Background: this terminal carries 50 A (150 A briefly) out through a battery cell's plastic lid. Datum: the lid's underside round the hole, upward positive.

Requirements
- Lid: hole 14.4 mm, floor 4 mm thick; underneath, a pocket 28.4 × 26.4 mm, 5 mm deep, corners R4.2, to stop rotation.
- O-ring 14 × 2 in the lid's underside.
- Above the lid: washers, then a thin M14 × 1.5 nut reaching 14.7 mm; a collar with the same thread from 15.5 to 19.5 mm.
- Contact face for a plated link 1 mm above the collar, with an M6 screw from above reaching 12.5 mm in without a link; 6 N m.
- Two aluminium leads, 15 mm wide, offset +12.5 and −3.5 mm along the pocket, lie on opposite sides, inner faces 8 mm apart, from −20 to −8 mm. They are joined permanently.
- No leak path; electrolyte below the lid.
- 100,000 a year.

The leads are aluminium and sit in electrolyte, so the pole is aluminium too: 6061-T6, for the threads. Cut from 28 × 26 mm bar it would lose two thirds of its metal, so it is forged, then milled, turned and tapped.

The shoulder is 28 × 26 × 5 mm with R4 corners, 0.2 mm a side inside the pocket, and passes the 6 N m to the lid. Below it an 8 mm thick foot reaches −20 mm and gives both leads 12 mm of lap. R2 fillets join foot and shoulder.

The 14 mm stem is 20.5 mm high, which puts its face 1 mm above the collar. The top 16 mm is threaded; the rest stays smooth through the lid and O-ring.

The M6 thread is 17 mm deep and blind, so nothing can leak through it. Round it, at the M14 root, 88 mm² remains: 50/88 = 0.6 A/mm². Nickel on the stem suits the plated link.

The model, in OpenSCAD:

```openscad
// Positive pole. Origin in the shoulder's sealing face.

$fn = 96;

HEIGHT = 266;
POLE_D = 14;
POLE_PROUD = 1;
COLLAR_H = 7.5;
SCREW_D = 6;
SCREW_PITCH = 1;
TAP_DEEP = 17;
DRILL_DEEP = 20;
SUMP_DEEP = 8;
SUMP_FLOOR = 4;
FOOT_W = 28;
FOOT_T = 8;
FOOT_H = 20;
FOOT_R = 2;
SHOULDER_W = 26;
SHOULDER_T = 5;
SHOULDER_R = 4;
POLE_CHAMFER = 0.5;
SINK_D = 6.4;
SHOULDER_Z = HEIGHT - SUMP_DEEP - SUMP_FLOOR;
FACE_Z = HEIGHT + COLLAR_H + POLE_PROUD;
STEM_H = FACE_Z - SHOULDER_Z;
eps = 0.01;

module section() {
    offset(r = -FOOT_R) offset(delta = FOOT_R) {
        translate([-SHOULDER_W / 2, -SHOULDER_T]) square([SHOULDER_W, SHOULDER_T]);
        translate([-FOOT_T / 2, -FOOT_H]) square([FOOT_T, FOOT_H]);
    }
}

module outline() {
    hull()
        for (x = [-1, 1], y = [-1, 1])
            translate([x * (FOOT_W / 2 - SHOULDER_R), y * (SHOULDER_W / 2 - SHOULDER_R)])
                circle(SHOULDER_R);
}

// shoulder and foot
module base() {
    intersection() {
        rotate([90, 0, 90])
            linear_extrude(FOOT_W, center = true) section();
        translate([0, 0, -FOOT_H - 1])
            linear_extrude(FOOT_H + 2) outline();
    }
}

// ISO 261 M14 x 1.5
module stem() {
    rotate_extrude()
        polygon([
            [0, -eps],
            [POLE_D / 2, -eps],
            [POLE_D / 2, STEM_H - POLE_CHAMFER],
            [POLE_D / 2 - POLE_CHAMFER, STEM_H],
            [0, STEM_H]
        ]);
}

// blind M6 for a lug or link
module tapped_hole() {
    translate([0, 0, -DRILL_DEEP])
        cylinder(h = DRILL_DEEP + eps, d = SCREW_D - SCREW_PITCH);
    translate([0, 0, -TAP_DEEP])
        cylinder(h = TAP_DEEP + eps, d = SCREW_D);
    translate([0, 0, -SINK_D / 2])
        cylinder(h = SINK_D / 2 + eps, r1 = 0, r2 = SINK_D / 2 + eps);
}

difference() {
    union() {
        base();
        stem();
    }
    translate([0, 0, STEM_H]) tapped_hole();
}
```
